- One of the two flanges of a model wing's main spar, top or bottom; the same part must serve both, left and right.
- The wing is swept 9°. The cap runs along the sweep from a root rib's outer face, 106 mm from the centre line, to a tip rib's inner face at 898 mm. Both ribs are parallel to the flight direction.
- It lies against the skin's inner face, which is flat for 8 mm, centred 73 mm behind the nose. Upper and lower skins are 34.7 mm apart there.
- A 2 mm plywood web stands between the two flanges.
- Load: 29 N·m of bending in a 6 g pull, at 333 mm from the centre line, where a joiner tube's sleeve ends.
- Four per aircraft, 600 a year.

Bending puts one cap in tension and the other in compression, so I want straight grain and little weight: spruce. The flat on the skin sets a sensible width of 8 mm, and the whole top face can then be glued.

At 5 mm thick, the cap centres are 29.7 mm apart. The moment gives 29,000 / 29.7 = about 975 N in each, or 24 MPa over 40 mm². Spruce crushes at roughly 35 to 40 MPa, so there is margin without counting the skin. A thicker cap would add wood nearer the middle, where it helps less.

It keeps one section for its whole 802 mm, so it can be sawn from strip. Both ends are mitred at the same 9°, and turning the piece over makes it fit the other wing.

The part in FreeCAD (millimetres):

```python
"""Spar cap, for top or bottom.

x runs forward from the wing's nose, square to it, and y outward along the nose from the centre line; z starts at the cap's own middle.
"""

import FreeCAD as App
import Part
from FreeCAD import Vector
from math import cos, radians, sin, tan

SKIN = 0.5
THIN = 2
PLY = 3
HALF_SPAN = 900
SWEEP = 9
AIRFOIL = [(10.5, 76, 1), (250, 14, 8), (1250, 6.5, 82)]  # radius, angle and flat from the nose back
CAP_W = 8
CAP_H = 5
HALF = 103
SLANT = 1 / cos(radians(SWEEP))
ROOT_Y = HALF + PLY


def crest_x():
    """The middle of the level flat at the top of the section, inside the skin."""
    x, heading = -SKIN, 90
    for radius, angle, flat in AIRFOIL[:2]:
        turned = heading + angle
        x += (radius - SKIN) * (sin(radians(turned)) - sin(radians(heading)))
        x += flat * cos(radians(turned))
        heading = turned
    return x + flat / 2


def mitred(x, y):
    """A point at x on the mitre that crosses the y axis at y."""
    return Vector(x, y - x * tan(radians(SWEEP)), -CAP_H / 2)


CREST_X = crest_x()
front, rear = CREST_X + CAP_W / 2, CREST_X - CAP_W / 2
start, end = ROOT_Y * SLANT, (HALF_SPAN - THIN) * SLANT

outline = Part.makePolygon(
    [mitred(rear, start), mitred(front, start), mitred(front, end), mitred(rear, end), mitred(rear, start)]
)
result = Part.Face(outline).extrude(Vector(0, 0, CAP_H))
Part.show(result)
```
